On a track idler's fixed axle, something has to fill the space between the fork and the outer support plate, so that the axle nut can clamp them together. That is this part; 1,200 a year.

From the idler's middle, the fork's outer face is at 55.35 mm and the support plate's inner face at 82.76 mm. The axle is 20 mm there and threaded M16 beyond. The plate has a 16.5 mm slot along the machine, so your end bears there only above and below it. The fork's 20.2 mm slot is open to the rear and ends round the axle. The nut clamps with 15 kN. It sits in mud and spray, and must slide off by hand after a season.

What counts is the length, 27.41 mm, with square ends. The part is bored and faced from S235 tube, and zinc plated against the wet.

The 20.2 mm bore slides over the axle by hand. The outside is 28 mm, a wall of 3.9 mm. One end has 1 mm chamfers inside and out, which help it onto the axle but cost bearing area. If that end faces the 16.5 mm slot, about 75 mm² still touches the plate, so 15 kN gives 200 MPa. That is under the 235 MPa yield but close, and the nut should not be tightened further. The plain end on the fork has about 200 mm² and sees 75 MPa. So fit it the other way round, chamfered end first: that end then has about 98 mm² on the fork and sees 153 MPa, and the plain end has about 153 mm² on the plate and sees 98 MPa.

The part in OpenSCAD (millimetres):

```openscad
// Long sleeve. z = 0 is its plain end, not the idler's middle; the chamfered end is at the top.

$fn = 96;

PLATE = 4.76;
HEAVY = 6.35;
LEAD_IN = 1; // chamfer on shaft ends and bores
WHEEL_SEAL = [28, 47, 7];
HUB_HALF = 66;
SLEEVE_D = WHEEL_SEAL[0];
SLEEVE_BORE = 20.2;
HUB_GAP = 12;
PLATE_IN = HUB_HALF + HUB_GAP;
PLATE_OUT = PLATE_IN + PLATE;
IDLER_HUB_HALF = 37;
FORK_IN = IDLER_HUB_HALF + HUB_GAP;
FORK_OUT = FORK_IN + HEAVY;
bore = SLEEVE_BORE;
outside = SLEEVE_D;
length = PLATE_OUT - FORK_OUT;

module ring() {
    rotate_extrude()
        polygon([
            [bore / 2, 0],
            [outside / 2, 0],
            [outside / 2, length - LEAD_IN],
            [outside / 2 - LEAD_IN, length],
            [bore / 2 + LEAD_IN, length],
            [bore / 2, length - LEAD_IN]
        ]);
}

ring();
```
